We need 40,000 lower shells a year for a sealed gutter robot. Measure x to the left from the middle, y back from the front axle and z up from the gutter floor. The upper shell ends at z 12, 40 mm wide from y −18 to 332 and 73 mm from y 31 to 277. Its 1.1 mm tongue, 1.1 mm in from the outside and 2.4 deep, squeezes a silicone gasket. Its screw bosses end at z 29, at x, y: ±22.5, 39; −2.6, 86; −26, 92; −2.6, 170; 20.5, 232; −26, 236; ±20.5, 266.5; −10.5, 321.5; and at z 10.9: 29, 113 and 29, 167.

Inside lie a 3 mm heat plate with holes at −1.5, 60 and −3, 205, and a battery at x 5.7 to 30.7, y 64 to 217, behind a hatch that's opened wet. Two spring contacts press on the battery's inner side at y 204 and 212.2. A circuit board stands on edge at x −26.3 to −24.7, y 108 to 224, from z 10.75 up. The drive motor, 24.4 mm across, lies at x 0, z 20.25, y 246.7 to 277.5. The nose cone meets the front at y −18, with the inside of its lower wall at z 6.8. Track teeth pass below the wide part at z 6.25. Keep out 200 mm of water.

This shell is mostly a sealing rim, so I mould it in ASA, which stands weather, with a 2.2 mm floor. The rim is 4.2 mm wide and holds a groove 2.2 wide and 3.4 deep, which leaves room for the tongue and the gasket beside it.

The upper bosses end high, at z 29, so ten towers rise to meet them. Each screw head seats 3 mm below its tower's top, at z 26, where an O-ring under the head can seal. In the two short towers, which end at z 10.9, the head seats 1.5 mm below the top.

The wide part's underside is at z 7.25, 1 mm above the track teeth. Two studs pass through the heat plate and are staked to 4.6 mm heads. Thin walls up to z 40.5 stand round the battery, so drips from the open hatch stay away from the electronics. Where the contacts reach through, from y 200.5 to 215.7, the long wall stops at z 21.75, so a splash can still get through there and hit the circuit board. The contacts need that gap, so the board must be lacquered, with its plugs masked. The rear wall is a ramp that pushes the battery home.

The part in CadQuery (millimetres):

```python
"""Hull bottom, with its studs already staked; the mould follows hull_bottom_moulding()."""

import math
import cadquery as cq

AXLE_Z = 25.25  # both axles and the auger
HULL_Y = -18
TAIL_Y = 332
DRAFT = 0.6
WALL = 2.2
CLEAR_D = 2.9
SEALING_HEAD = (5.4, 2.05, 0.6)
SPINE, FLANK = 20, 36.5  # half widths between the wheels and between the runs of the tracks
FLANK_Y = (31, 277)
FLANK_Z = (7.25, 43.25)
KEEL_Z = 5
SEAM_Z = 12
DECK_R = 3.5
KEEL_R = 5
KEEL_NOTCH = (8, 4.5, 329, 7.4)  # x and width of the two notches under the tail, their back and their roof
GROOVE = (1, 3.2, 3.4)  # from and to, measured from the outside, and depth
RIM = 4.2
HULL_SCREWS = [(22.5, 39), (-22.5, 39), (-2.6, 86), (-26, 92), (-2.6, 170), (20.5, 232), (-26, 236), (20.5, 266.5), (-20.5, 266.5), (-10.5, 321.5)]
TOWER_Z, TOWER_D, TOWER_FLOOR = 29, 8.6, 3
SILL_SCREWS, SILL_Z, SILL_FLOOR = [(29, 113), (29, 167)], 10.9, 1.5  # they draw the thin sill under the hatch into the gasket
BAY_WALL, BAY_TOP = (4.3, 54.9), 40.5  # x of the battery bay's long wall, y of its front wall, and their top
PANEL_Z = (13.1, 41.4)
SPREADER_T = 3
SADDLE_Y = (16, 45)
SPREADER_END = 226
STUDS_AT = [(-1.5, 60), (-3, 205)]
STUD_D = 2.5
STUD_HEAD = (4.6, 1.2)
HATCH_Y = (59, 221)
LATCH_POCKET = (29.8, 226)
PACK_Z = sum(PANEL_Z) / 2
PACK_X = (5.7, 30.7)
PACK_Y = (64, 217)
PACK_PADS_Y = (204, 212.2)
WORM_MODULE = 0.5
WORM_D = 6
WORM_WHEEL_TEETH = 40
COUNTER_Z = AXLE_Z + 8
WORM_Z = COUNTER_Z - (WORM_D + WORM_MODULE * WORM_WHEEL_TEETH) / 2
MOTOR_370 = dict(d=24.4, length=30.8, boss=6.4, shaft=2.3, reach=24, screws=8.5, thread=2.5, tags=0)
MAIN_BOARD = (116, 29)


def inset_corners(corners, inset):
    """Corners (u, v, radius) of an outline, moved inward."""
    points = [cq.Vector(c[0], c[1]) for c in corners]
    hand = math.copysign(1, sum(a.cross(b).z for a, b in zip(points, points[1:] + points[:1])))
    moved = []
    for k, corner in enumerate(corners):
        before = (points[k] - points[k - 1]).normalized()
        after = (points[(k + 1) % len(points)] - points[k]).normalized()
        point = points[k] + cq.Vector(0, 0, hand).cross(before + after) * (inset / (1 + before.dot(after)))
        radius = corner[2] if len(corner) > 2 else 0
        moved.append((point.x, point.y, radius and max(radius - inset * math.copysign(1, hand * before.cross(after).z), 0.2)))
    return moved


def outline(corners, z, inset=0):
    """A closed wire of lines and arcs through corners (u, v) or (u, v, radius)."""
    corners = inset_corners(corners, inset)
    points, ends, arcs = [cq.Vector(u, v, z) for u, v, _ in corners], [], []
    for k, (_, _, radius) in enumerate(corners):
        back = (points[k - 1] - points[k]).normalized()
        on = (points[(k + 1) % len(points)] - points[k]).normalized()
        half = math.acos(back.dot(on)) / 2
        ends.append([points[k] + way * (radius / math.tan(half)) for way in (back, on)])
        if radius:
            middle = points[k] + (back + on).normalized() * (radius / math.sin(half) - radius)
            arcs.append([cq.Edge.makeThreePointArc(ends[k][0], middle, ends[k][1])])
        else:
            arcs.append([])
    lines = [[cq.Edge.makeLine(a[1], b[0])] if (a[1] - b[0]).Length > 1e-6 else [] for a, b in zip(ends, ends[1:] + ends[:1])]
    return cq.Wire.assembleEdges([edge for arc, line in zip(arcs, lines) for edge in arc + line])


def box_corners(u, v, r=0):
    (u0, u1), (v0, v1) = sorted(u), sorted(v)
    return [(u0, v0, r), (u1, v0, r), (u1, v1, r), (u0, v1, r)]


def span(middle, size):
    return middle - size / 2, middle + size / 2


def both(half):
    return -half, half


def prism(corners, root, tip, draft=DRAFT):
    """An outline extruded along z from root to tip, narrowing by the draft."""
    taper = abs(tip - root) * math.tan(math.radians(draft))
    return cq.Workplane(obj=cq.Solid.makeLoft([outline(corners, root), outline(corners, tip, taper)], True))


def block(x, y, z, r=0, draft=DRAFT):
    """A box between the given x, y and z, drafted along z from its first value to its second, with round corners."""
    return prism(box_corners(x, y, r), *z, draft=draft)


def post(at, d, root, tip, draft=DRAFT):
    """A round boss or core pin along z, of diameter d at its root."""
    length = abs(tip - root)
    start, way = cq.Vector(*at, root), cq.Vector(0, 0, math.copysign(1, tip - root))
    if draft:
        end_r = d / 2 - length * math.tan(math.radians(draft))
        return cq.Workplane(obj=cq.Solid.makeCone(d / 2, end_r, length, start, way))
    return cq.Workplane(obj=cq.Solid.makeCylinder(d / 2, length, start, way))


HULL_HALF_PLAN = [(SPINE, HULL_Y, 0), (SPINE, FLANK_Y[0], 0), (FLANK, FLANK_Y[0], 2), (FLANK, FLANK_Y[1], 2), (SPINE, FLANK_Y[1], 0), (SPINE, TAIL_Y, DECK_R)]
HULL_PLAN = HULL_HALF_PLAN + [(-x, y, r) for x, y, r in HULL_HALF_PLAN[::-1]]
KEEL_FLOOR = KEEL_Z + WALL
MAIN_BOARD_FOOT = AXLE_Z - MAIN_BOARD[1] / 2 - 0.1  # the ribs that the main board stands on
CRADLES_Y, CRADLE_GAP = (44, 256), 0.5  # y of the ribs that catch the two motors in a fall, of which this shell has only the rear one, and their gap


def hull_towers():
    """Each screw's place, the top of its tower, and the seat of its head."""
    return [(at, TOWER_Z, TOWER_Z - TOWER_FLOOR) for at in HULL_SCREWS] + [(at, SILL_Z, SILL_Z - SILL_FLOOR) for at in SILL_SCREWS]


def bay_walls():
    """They keep what drips into the open hatch from the board and the motors; the rear one is a ramp that pushes the pack home."""
    (x, front), half, lintel = BAY_WALL, 0.6, LATCH_POCKET[0] - 2.8
    ramp = [(PACK_X[0] + 0.5, PACK_Y[1] + 0.8), (lintel, HATCH_Y[1] + 0.3)]
    inner = [(lintel + 1, front + half), (x + half, front + half), (x + half, ramp[0][1]), *ramp]
    outer = [(lintel + 1, front - half), (x - half, front - half), (x - half, ramp[0][1] + 2 * half), *((u, v + 2 * half) for u, v in ramp)]
    walls = prism(inner + outer[::-1], BAY_TOP, KEEL_Z + 1, draft=-DRAFT)
    for y in (front, ramp[1][1] + half):  # under the upper shell, on to the rim
        walls = walls.union(block((lintel - 1, FLANK - RIM + 0.5), span(y, 2 * half), (SEAM_Z - 0.2, FLANK_Z[0] + 1), draft=-DRAFT))
    walls = walls.cut(block((x - 2, x + 1.1), (PACK_PADS_Y[0] - 3.5, PACK_PADS_Y[1] + 3.5), (PACK_Z - 5.5, BAY_TOP + 1), draft=-DRAFT))  # for the contacts
    return walls.cut(block((SPINE - RIM + 0.5, FLANK), FLANK_Y, (0, FLANK_Z[0] + 1), draft=0))


def hull_bottom_moulding():
    """Its studs stand as far over the heat spreader as their heads will need."""
    keel_floor, flank_floor = KEEL_FLOOR, FLANK_Z[0] + WALL
    hull = block(both(SPINE), (HULL_Y, TAIL_Y), (SEAM_Z, KEEL_Z))
    hull = hull.faces("<Z").edges(">Y").fillet(KEEL_R)
    hull = (
        hull.edges()
        .filter(lambda e: abs(e.Center().x) > SPINE - 1 and e.Center().z < SEAM_Z - 0.1 and e.Center().y > 0)
        .fillet(DECK_R)
    )
    hull = (
        hull.union(block(both(FLANK), FLANK_Y, (SEAM_Z, FLANK_Z[0]), r=2))
        .cut(block(both(SPINE - RIM), (HULL_Y + RIM, TAIL_Y - RIM), (SEAM_Z, keel_floor), r=1))
        .cut(block(both(FLANK - RIM), (FLANK_Y[0] + RIM, FLANK_Y[1] - RIM), (SEAM_Z, flank_floor), r=1))
        .cut(hull_ring(GROOVE[0], GROOVE[1], SEAM_Z - GROOVE[2], SEAM_Z))
    )
    for x in both(6):  # two lugs rest in the nose cone
        hull = hull.union(block(span(x, 2.4), (HULL_Y - 3, HULL_Y + 0.5), (KEEL_Z + 5, KEEL_Z + 1.95)))
    for y in range(66, 230, 52):  # ribs
        hull = hull.union(block(both(FLANK - RIM + 0.6), span(y + 7, 1.3), (flank_floor - 0.1, MAIN_BOARD_FOOT)))
        hull = hull.union(block(both(SPINE - RIM + 0.6), span(y + 7, 1.3), (flank_floor - 0.1, keel_floor - 0.5), draft=-DRAFT))
    hull = hull.cut(block((RIM - SPINE, BAY_WALL[0]), (SADDLE_Y[1], SPREADER_END + 1), (SEAM_Z, keel_floor)))  # the heat spreader lies here
    for at in STUDS_AT:
        hull = hull.union(post(at, STUD_D, keel_floor, keel_floor + SPREADER_T + STUD_HEAD[1] * (STUD_HEAD[0] / STUD_D) ** 2))
    hull = hull.union(block(both(10), span(CRADLES_Y[1], 1.4), (keel_floor - 0.1, WORM_Z - 7)))
    motor = cq.Workplane("XZ", origin=(0, CRADLES_Y[1], WORM_Z)).circle(MOTOR_370["d"] / 2 + CRADLE_GAP).extrude(2, both=True)
    hull = hull.cut(motor).union(bay_walls())
    for (x, y), top, _ in hull_towers():
        foot = FLANK_Z[0] + 0.5 if abs(x) > SPINE - RIM else KEEL_Z + 1
        hull = hull.union(post((x, y), TOWER_D - 0.3 * (top < SEAM_Z), top, foot, draft=-DRAFT))
    for at, top, seat in hull_towers():
        hull = hull.cut(post(at, SEALING_HEAD[0] + 0.3, seat, KEEL_Z - 1, draft=-DRAFT))
        hull = hull.cut(post(at, CLEAR_D, seat, top, draft=0))
    for x in both(KEEL_NOTCH[0]):
        hull = hull.cut(block(span(x, KEEL_NOTCH[1]), (KEEL_NOTCH[2], TAIL_Y + 1), (KEEL_NOTCH[3], KEEL_Z - 1), draft=-DRAFT))
    return hull


def hull_ring(outer, inner, bottom, top):
    """A band that follows the seam, between two distances from the outside."""
    wires = [outline(HULL_PLAN, bottom, outer), outline(HULL_PLAN, bottom, inner)]
    return cq.Workplane("XY").newObject(wires).toPending().extrude(top - bottom)


(head_d, head_h), seat = STUD_HEAD, KEEL_FLOOR + SPREADER_T
hull = hull_bottom_moulding()
for at in STUDS_AT:
    hull = hull.cut(post(at, head_d, seat, seat + 2 * STUD_D, draft=0))
    hull = hull.union(post(at, head_d, seat, seat + head_h, draft=0))

result = hull
```
